A press brake's back gauge has four stop fingers that are slid along a beam and locked by hand, and this piece joins each finger to its rail carriage; 1200 are needed a year. From the middle of the carriage's top, which is 44 mm wide front to back and has M5 threads 6 mm deep at ±18 along the beam and ±16 across, the 80 mm wide beam lies 30 mm below, and the finger, a bar 36 mm wide, begins 24 mm forward with its underside 25.5 mm up. A sheet may knock the finger rearward with 2 kN, 5 mm above its underside, and an M8 lever with a 63 mm stud must lock the slide against the beam.

The finger's height sets the thickness, 25.5 mm, and a solid block of C45 at that thickness is stiff and gives M8 threads enough depth. I mill it to 80 x 114 mm and blacken it.

Four M5 screws go down into the carriage. Their heads are sunk 10.5 mm, which leaves 15 mm under them, so a 20 mm screw enters the thread by 5 of its 6 mm. A knock of 2 kN acts 30.5 mm above the carriage and tips the slide about the carriage's rear edge; the front screws, 38 mm from it, take 2000 x 30.5 / 38 / 2 = 0.8 kN each.

The block reaches 70 mm forward, under the finger, for two M8 screws at 36 and 58 mm. To the rear it reaches 44 mm. There the lever's thread sits 31 mm back, so the stud passes the carriage by 5 mm and still lands on the beam.

The model, in build123d:

```python
"""Finger slide."""

from functools import cache
from build123d import *

X, Y, Z = Vector(1, 0, 0), Vector(0, 1, 0), Vector(0, 0, 1)
SIDES = (-1, 1)
FINGER_W = 80
FINGER_SLIDE_H = 25.5
FINGER_LOCK_Y = -31
FINGER_BOLTS = (36, 58)
FINGER_GUIDE_BX = 36  # carriage holes' pitch along the rail
FINGER_GUIDE_BY = 32  # carriage holes' pitch across


def at(point, z=Z, x=None):
    """A place whose own z, and x if given, point these ways."""
    z = Vector(z)
    return Location(Plane(origin=point, x_dir=(X if abs(z.X) < 0.9 else Y) if x is None else x, z_dir=z))


def outline(points):
    """A face from corners (u, v) or (u, v, radius)."""
    with BuildSketch() as sketch:
        Polygon(*[p[:2] for p in points], align=None)
        for u, v, radius in (p for p in points if len(p) > 2):
            fillet(sketch.vertices().sort_by_distance((u, v, 0))[0], radius)
    return sketch.face()


def rectangle(us, vs, radius=0):
    return outline([(u, v, radius) if radius else (u, v) for u, v in ((us[0], vs[0]), (us[1], vs[0]), (us[1], vs[1]), (us[0], vs[1]))])


def along_z(face, z0, z1, mode=Mode.ADD):
    extrude(Plane.XY.offset(z0) * face, z1 - z0, dir=Z, mode=mode)


def span(size):
    return -size / 2, size / 2


def boss(points, way, d, length, mode=Mode.ADD):
    with Locations(*[at(p, way) for p in points]):
        Cylinder(d / 2, length, align=(Align.CENTER, Align.CENTER, Align.MIN), mode=mode)


def drill(points, way, d, depth):
    boss(points, way, d, depth, Mode.SUBTRACT)


def counterbore(points, way, d, depth, head, sunk):
    drill(points, way, d, depth)
    drill(points, way, head, sunk)


@cache
def make_finger_slide():
    with BuildPart() as slide:
        along_z(rectangle(span(FINGER_W), (-44, 70), 4), 0, FINGER_SLIDE_H)
        counterbore([(a * FINGER_GUIDE_BX / 2, b * FINGER_GUIDE_BY / 2, FINGER_SLIDE_H) for a in SIDES for b in SIDES], -Z, 5.5, FINGER_SLIDE_H, 10, 10.5)
        drill([(0, y, 0) for y in (FINGER_LOCK_Y, *FINGER_BOLTS)], Z, 8, FINGER_SLIDE_H)
    return slide.part


result = make_finger_slide()
```
